Above a sweeper's battery stands a rack, and on it we need a platform for the electronics and for the post that carries the roof sensor. The datum is the centre of the rack's four M4 threads, which lie at x ±104, y ±150 (y rearward). The rack supports the platform along two flanges, x 94 to 128 on each side, 340 long.

- Computer: M4 fixings at (45, -45) and (175, -45)
- Main fuse: M4 at (-170, 80) and (-40, 80)
- Circuit board: M3 at (-155, -90), (-155, -20), (-65, -90) and (-65, -20)
- Board cover: M4 at (-184, -55) and (-36, -55)
- Post: 30 square steel tube at (0, -142)
- Battery leads rise at x -55, 0 and 55, y 150, from plugs 20 across

Someone cleaning the sensor may push with 100 N, 450 above the platform. Dry, but shaken by the road. 100 a year. Units must come off from above.

The post decides the thickness. A 100 N push at 450 makes 45 Nm, half to each side. Over a strip some 100 wide, 4 mm steel sees 22.5 Nm on 267 mm³, or about 84 MPa. S235 carries that and lets the post be welded straight on.

The plate is flat, 400 × 340, laser-cut, and powder coated after welding. It weighs about 4 kg. Its length matches the rack's flanges, and its width leaves 16 beyond the outermost fixing.

All the units screw into threads cut in the plate, M4 and M3, so they come off from above with no nuts to hold below. In 4 mm an M4 has nearly six turns.

The four holes to the rack are 5.2 for M4 screws, which gives 0.6 each way for the bent rack. A notch 170 wide and 50 deep in the rear edge lets the battery's leads rise and leaves room for fingers at the plugs.

CAD program (CadQuery, mm):

```python
"""Shelf. The origin lies on its underside, 5 in front of the centre of the rack's four threads, so each y here is 5 more than in the brief."""

import cadquery as cq

SIDES = (1, -1)
BATTERY_Y = 5
RACK_L = 340
RACK_T = 4
SHELF_SCREWS = [(s * 104, BATTERY_Y + y) for s in SIDES for y in (-150, 150)]
UNIT_PITCH = 130
COMPUTER, MAIN_FUSE, BOARD = (110, -40), (-105, 85), (-110, -50)
BOARD_HOLES = (90, 70)
BOARD_COVER_PITCH = 148

shelf = (
    cq.Workplane("XY", origin=(0, BATTERY_Y, 0))
    .rect(400, RACK_L)
    .extrude(RACK_T)
    .edges("|Z")
    .fillet(12)
)

# battery leads
leads = (
    cq.Workplane("XY", origin=(0, BATTERY_Y + RACK_L / 2, 0))
    .rect(170, 100)
    .extrude(RACK_T)
    .edges("|Z")
    .fillet(15)
)
shelf = shelf.cut(leads)

shelf = shelf.faces(">Z").workplane(origin=(0, 0, 0)).pushPoints(SHELF_SCREWS).hole(5.2)

for place, pitch in ((COMPUTER, UNIT_PITCH), (MAIN_FUSE, UNIT_PITCH), (BOARD, BOARD_COVER_PITCH)):
    shelf = (
        shelf.faces(">Z")
        .workplane(origin=(*place, 0))
        .rarray(pitch, 1, 2, 1)
        .hole(4)  # M4
    )

shelf = (
    shelf.faces(">Z")
    .workplane(origin=(*BOARD, 0))
    .rarray(*BOARD_HOLES, 2, 2)
    .hole(3)  # M3
)

result = shelf
```
